- Shelf for a robot's electronics, also the fixing for its side covers and lid. x forward, y left from the robot's middle.
- Rests on two steel flanges, y = ±88 to ±130, with M5 screws at x = 0 and ±280, y = ±116.
- Carries about 1.5 kg: computer, M4 at 100 x 75 about (-165, 0); relay, M4 at (140 and 200, -32); radio, M4 at (140 and 180, 32); controller, M3 at 90 x 80 about (15, 0); two scanners, 60 square, M3 at 46 square about (±322, 0).
- Covers: M4 at (±170, ±230) and (±360, ±140). At the plate's height the inner faces of the side covers stand at x = ±374 and y = ±244.
- Deck posts, 25 diameter, pass at (±170, ±104).
- Cover gussets, 2 thick, reach in to y = ±230 at x = ±35, ±100, ±150 and ±200, and to x = ±360 at y = ±125.5.
- Keep clear: corners beyond x = 240 with y = 154; panel controls beyond x = 335, |y| under 126, except at the scanners.
- Cables rise near (130, ±71).
- 500 a year.

The load is light and the hole pattern dense, which suits 3 mm 5052 sheet, laser cut and left flat.

The posts pass through 27 mm holes and stand on the steel below, so no deck load enters the plate. Six M5 screws hold it down.

The outline is two crossed rectangles, 472 x 484 and 742 x 302, which stay out of the four corners. Both ends are notched for the panel controls, and a 70 mm wide tongue runs out to x = ±355 under each scanner. Slots 6 mm wide let the covers' side gussets drop in from above; the end ones drop into the notches, 2.5 mm clear of their sides.

The fixings for the covers are self-clinching M4 nuts in 5.4 mm holes, since the plate's underside is out of reach once it is fitted. The controller stands on clinched standoffs in 4.2 mm holes.

Two 120 x 28 windows pass the cables. Six more, 126 x 66, save about 0.4 kg.

CAD program (CadQuery, mm):

```python
"""Upper plate."""

import math
import cadquery as cq

LENGTH = 760
WIDTH = 500
SKIRT_LOW = 50
SKIRT_TOP = 215
SKIRT_WALL = 3
SKIRT_DRAFT = 1
SKIRT_RIB_X = (35, 100, 150, 200)
SKIRT_RIB_DEEP = (14, 3)
LIGHT_X = 244
LIGHT_Y = 158
RIB_END = 339
BRACKET_T = 4
SERVICE_OUT = 126
UPPER_T, UPPER_HALF = 3, 242
UPPER_WINDOW, UPPER_WINDOW_PITCH = (126, 66, 15), (148, 364)
CABLE_WINDOW, CABLE_WINDOW_X, CABLE_WINDOW_PITCH = (120, 28, 8), 130, 142
UPPER_SCREWS = [(x, s * 116) for x in (280, 0, -280) for s in (1, -1)]
POST_X = 170
POST_Y = 104
POST_D = 25
SKIRT_SCREWS = [(170, 230), (-170, 230), (360, 140), (-360, 140)]
LID_SCREWS = [(x, s * y) for s in (1, -1) for x, y in SKIRT_SCREWS]
POSTS = [(sx * POST_X, sy * POST_Y) for sx in (1, -1) for sy in (1, -1)]
SCANNER_X, SCANNER_W, SCANNER_PITCH = 322, 60, 46
CONTROL_BOARD, CONTROL_BOARD_X = (100, 90), 15
BOARD_EDGE = 5
COMPUTER_AT, COMPUTER_PITCH = (-165, 0), (100, 75)
RELAY_AT, RELAY_PITCH = (170, -32), (60, 0)
RADIO_AT, RADIO_PITCH = (160, 32), (40, 0)
SIDES = (1, -1)  # left, right


def tan(degrees):
    return math.tan(math.radians(degrees))


SKIRT_INSIDE = SKIRT_WALL + (SKIRT_TOP - SKIRT_WALL - SKIRT_LOW) * tan(SKIRT_DRAFT)  # how far the side covers' inner face lies inside the 760 x 500 outline, at their top


def corners(x, y):
    return [(sx * x, sy * y) for sx in SIDES for sy in SIDES]


def pattern(centre, pitch):
    """Four holes about a centre, or two if one pitch is 0."""
    return sorted({(centre[0] + x, centre[1] + y) for x, y in corners(pitch[0] / 2, pitch[1] / 2)})


def board_holes(size, x=0):
    return pattern((x, 0), (size[0] - 2 * BOARD_EDGE, size[1] - 2 * BOARD_EDGE))


COMPUTER_SCREWS = pattern(COMPUTER_AT, COMPUTER_PITCH) + pattern(RELAY_AT, RELAY_PITCH) + pattern(RADIO_AT, RADIO_PITCH)
SCANNER_SCREWS = [at for s in SIDES for at in pattern((s * SCANNER_X, 0), (SCANNER_PITCH, SCANNER_PITCH))]

behind_panels = (
    cq.Workplane("XY")
    .pushPoints([(s * LENGTH / 2, 0) for s in SIDES])
    .rect(2 * (LENGTH / 2 - RIB_END + BRACKET_T + 3), 2 * (SERVICE_OUT + 3))
    .extrude(UPPER_T)
)
gusset_slots = (  # for the side covers' gussets
    cq.Workplane("XY")
    .pushPoints([at for x in SKIRT_RIB_X for at in corners(x, WIDTH / 2)])
    .slot2D(2 * (SKIRT_INSIDE + SKIRT_RIB_DEEP[0] + 3), 6, 90)
    .extrude(UPPER_T)
)
windows = (
    cq.Workplane("XY")
    .rarray(*UPPER_WINDOW_PITCH, 3, 2)
    .rect(*UPPER_WINDOW[:2])
    .extrude(UPPER_T)
    .edges("|Z")
    .fillet(UPPER_WINDOW[2])
)
cable_windows = (
    cq.Workplane("XY")
    .pushPoints([(CABLE_WINDOW_X, s * CABLE_WINDOW_PITCH / 2) for s in SIDES])
    .rect(*CABLE_WINDOW[:2])
    .extrude(UPPER_T)
    .edges("|Z")
    .fillet(CABLE_WINDOW[2])
)

plate = (
    cq.Workplane("XY")
    .rect(2 * (LIGHT_X - 8), 2 * UPPER_HALF)
    .extrude(UPPER_T)
    .union(cq.Workplane("XY").rect(LENGTH - 18, 2 * (LIGHT_Y - 7)).extrude(UPPER_T))
    .cut(behind_panels)
    .union(cq.Workplane("XY").rect(2 * SCANNER_X + SCANNER_W + 6, SCANNER_W + 10).extrude(UPPER_T))
    .edges("|Z")
    .fillet(5)
    .cut(gusset_slots)
    .cut(windows)
    .cut(cable_windows)
)
for d, holes in ((POST_D + 2, POSTS), (5.5, UPPER_SCREWS), (5.4, LID_SCREWS), (4.5, COMPUTER_SCREWS), (3.4, SCANNER_SCREWS), (4.2, board_holes(CONTROL_BOARD, CONTROL_BOARD_X))):
    plate = plate.cut(cq.Workplane("XY").pushPoints(holes).circle(d / 2).extrude(UPPER_T))

result = plate
```
